- Job: leads 3.7 W from the power stage under a drive board into the aluminium plate below it.
- Datum: the plate's top is z = 0, the motor's axis is r = 0. The board's underside is at z = 12.
- A soft pad, 26 × 11 mm, 5 W/mK, fills the last gap. It is to be squeezed from 2.5 to 2.2 mm, over r = 23 to 34.
- A toothed disc turns below: radius 27, top at z = 3.7.
- An encoder ring turns inside: radius 20, z = 8.7 to 10.2.
- A cover's wall lies at radius 37.
- One M3 screw head, 3 mm high and 5.5 wide, stands on the plate at r = 32.5, 20° to one side of the power stage's middle.
- Three solder pins of the motor's plug, live at up to 56 V, come through the board in a row 5 mm to that same side of the middle, 19.5, 23 and 26.5 mm out.
- 3,600 a year.

Heat has to get from above the turning disc to the plate beside it, so the part is a bracket with an overhang. One section serves its whole length: 6063 is extruded to that shape, sawn into 26 mm pieces and milled.

The foot is 6 mm wide, from 28 to 34 mm off the axis, 1 mm clear of the disc. A 5 mm thick shelf reaches in to 21 mm, 1.1 mm over the disc and 1 mm short of the encoder ring. Its top at 9.8 mm leaves 2.2 mm for the pad.

Two M2.5 screws go down through the foot. Their heads lie 0.2 mm under the top, so they cannot touch the board. With the 0.5 mm chamfer along the back, that leaves about 234 mm² under the pad, which drops 3.7 × 0.0022 / (5 × 0.000234) = 7 K.

Two of the motor plug's pins end over the shelf, the third over the rim of the turning encoder ring. All three tails must be trimmed to 1 mm under the board, which keeps them 1.2 mm off the shelf and 0.8 mm off the ring.

A notch, 5.5 mm long and 3.5 high, clears the M3 screw head at one end of the foot.

The part in FreeCAD (millimetres):

```python
"""Heat bridge."""

import FreeCAD as App
import Part
from FreeCAD import Vector
import math

CLEAR = {2: 2.4, 2.5: 2.9, 3: 3.4, 4: 4.5, 5: 5.5, 8: 9}
COUNTERBORE = {2.5: 5, 3: 6, 4: 8}
BOARD_SPACER = (2.5, 12)
HEAT_PAD = (2.5, 2.2)  # thick, squeezed; at rated current the switches stay within 22 K of the rear plate
BRIDGE = dict(tip=21, foot=28, back=34, long=26, under=4.8, notch=(5.5, 3.5), corner=0.5)  # under the power stage
BRIDGE_TOP = BOARD_SPACER[1] - HEAT_PAD[1]
BRIDGE_HOLES = ((30.6, -8), (30.6, 4))
BRIDGE_SCREW = (2.5, 12)
BRIDGE_SINK = 2.7


def chamfered(corners):
    """An outline of (r, z) points; a corner written (r, z, c) is chamfered by c."""
    points = []
    for k, (r, z, *c) in enumerate(corners):
        if not c:
            points.append((r, z))
            continue
        for other in (corners[k - 1], corners[(k + 1) % len(corners)]):
            share = c[0] / math.dist((r, z), other[:2])
            points.append((r + (other[0] - r) * share, z + (other[1] - z) * share))
    return points


def half_section(corners):
    points = [Vector(r, 0, z) for r, z in chamfered(corners)]
    return Part.Face(Part.makePolygon(points + points[:1]))


def bridge_section():
    b = BRIDGE
    return [(x, z, b["corner"]) for x, z in ((b["foot"], 0), (b["back"], 0), (b["back"], BRIDGE_TOP), (b["tip"], BRIDGE_TOP), (b["tip"], b["under"]), (b["foot"], b["under"]))]


b = BRIDGE
section = half_section(bridge_section()).translated(Vector(0, -b["long"] / 2, 0))
bridge = section.extrude(Vector(0, b["long"], 0))

# over the M3 screw head on the plate
width, height = b["notch"]
notch = Part.makeBox(b["back"], 2 * width, 2 * height, Vector(b["back"] / 2, b["long"] / 2 - width, -height))
bridge = bridge.cut(notch)

for x, y in BRIDGE_HOLES:
    hole = Part.makeCylinder(CLEAR[BRIDGE_SCREW[0]] / 2, BRIDGE_TOP + 2, Vector(x, y, -1))
    sink = Part.makeCylinder(COUNTERBORE[BRIDGE_SCREW[0]] / 2, BRIDGE_SINK + 1, Vector(x, y, BRIDGE_TOP - BRIDGE_SINK))
    bridge = bridge.cut(hole.fuse(sink))

result = bridge.removeSplitter()
Part.show(result)
```
